- Sits under the screw heads where a robot's cast aluminium upper arm is bolted to its elbow reducer.
- Eight M10 socket screws, heads 16 mm across, on an 88 mm circle, each tightened to about 45 kN.
- Two 10 mm dowels stand in open slots on the same circle, midway between screws; they must not work out.
- The seat is the flat floor of a round well, 134 mm across. A grease nipple stands in its middle and needs a free circle of 40 mm for a socket.
- The joint carries 1,000 N m at peak and reverses all day.
- Headroom above the floor: 21.5 mm, screw heads included.
- 40 a year.

A bare M10 head presses on about 106 mm² of aluminium: 45 kN gives 425 MPa, and the casting would creep until the screws went slack. A 5 mm hard ring spreads each load at about 45° to a 26 mm circle, or 436 mm², which brings it to 103 MPa.

The ring is therefore 28 mm wide: 116 mm outside and 60 mm inside, centred on the screw circle. That leaves the nipple free and fits the 134 mm well. With 10 mm screw heads it stands 15 mm high, under the 21.5 available.

Eight 11 mm holes take the screws. There are none at the dowels, so the ring shuts their slots. Wear plate of 450 HB doesn't indent under the heads. It comes hard already, and the laser cuts it without drilling or heat treatment.

The part in OpenSCAD (millimetres):

```openscad
// J3 load ring.

$fn = 192;

CLEAR = 11;  // M10, ISO 273
out_pcd = 88;
out_screws = 8;
width = 28;
t = 5;
eps = 0.01;

module ring(pcd, count) {
    for (k = [0 : count - 1])
        rotate([0, 0, (k + 0.5) * 360 / count])
            translate([pcd / 2, 0, 0])
                children();
}

module drill(d, depth) {
    translate([0, 0, -eps])
        cylinder(d = d, h = depth + 2 * eps);
}

difference() {
    cylinder(d = out_pcd + width, h = t);
    drill(out_pcd - width, t);
    ring(out_pcd, out_screws)
        drill(CLEAR, t);
}
```
